The shaft carries the propeller and the outer rotor of a brushless motor. Heights are in mm above the motor's mounting face.

- Two ball bearings, 6 mm bore, at 4 to 9 and 25 to 30. Their inner rings are 8.2 mm across. The rotor must come out by hand for cleaning, without force on the balls.
- Rotor hub, 6 mm bore, at 33 to 37, fixed to the shaft for good.
- Propeller, 6 mm bore, seated on the hub at 37 and clamped by an M6 nut. Its hub is 8 to 15 mm thick.
- Thrust pulls the shaft upward with 70 N; torque 2 N m; up to 9,000 rpm.
- Whatever retains the shaft below must end above the mounting face.
- Outdoor air, no seals.
- 1,600 a year.

Open air and running fits ask for a steel that resists rust and hardens: 420 stainless, turned, hardened and tempered, then ground on the journal and hub seat.

The journal is 5.99 mm, so it slides through both bearings. An 8 mm collar from 30 to 33 rests on the upper inner ring without touching the outer one. It also stops the hub, so the M6 nut squeezes propeller and hub against it, and the torque passes by friction between their faces. The hub seat is 6.04 mm, a press fit. It keeps that size for 3.5 mm and tapers to 6 mm from 36.5 to 37, inside the hub. A seat that kept its size up to 37 and tapered only above it would be up to 0.04 mm too thick for the propeller's bore, and could keep the propeller off the hub's face.

The lower end, at 3.5, is tapped M3 for a screw and washer under the lower bearing. It stands 0.5 mm below the inner ring; a shim ring of 6 x 8 mm between ring and washer, nominally 0.5 thick and picked in steps of 0.05, takes out the end play. Thrust loads that thread with 70 / 5.0 = 14 MPa. The hole is drilled 9.5 mm deep for 7 mm of thread.

The M6 thread starts at 44, which leaves a plain length to centre the propeller, and ends at 63.5, room for the thickest hub and its nut. A centre hole in the tip supports the shaft while it is turned.

The part in CadQuery (millimetres):

```python
"""Motor shaft."""

import math
import cadquery as cq

BEARING_BORE = 6
JOURNAL_PLAY = 0.01
POST_H = 30
RING_Z = (9, 33)
SEAT_Z = 37
SHAFT_D = 6
SHAFT_Z = (3.5, 63.5)
COLLAR_D, SHAFT_TIGHT, SHAFT_TAP, SHAFT_TAP_DEEP, SHAFT_DRILL_DEEP = 8, 0.04, 3, 7, 9.5
CENTRE_D = 2.8

(end, tip), r, collar = SHAFT_Z, SHAFT_D / 2, COLLAR_D / 2
journal, seat = (BEARING_BORE - JOURNAL_PLAY) / 2, (SHAFT_D + SHAFT_TIGHT) / 2

shaft = (
    cq.Workplane("XZ")
    .polyline([
        (0, end), (journal - 0.3, end), (journal, end + 0.3), (journal, POST_H),
        (collar, POST_H), (collar, RING_Z[1]), (seat, RING_Z[1]),
        (seat, SEAT_Z - 0.5), (r, SEAT_Z),  # the press fit ends inside the hub, clear of the propeller
        (r, tip - 0.7), (r - 0.7, tip), (CENTRE_D / 2, tip),
        (0, tip - CENTRE_D / 2 / math.tan(math.radians(30))),
    ])
    .close()
    .revolve(360, (0, 0), (0, 1))
)

tap = cq.Workplane("XY", origin=(0, 0, end)).circle(SHAFT_TAP / 2).extrude(SHAFT_TAP_DEEP)
drill = cq.Workplane("XY", origin=(0, 0, end)).circle((SHAFT_TAP - 0.5) / 2).extrude(SHAFT_DRILL_DEEP)

result = shaft.cut(tap).cut(drill)
```
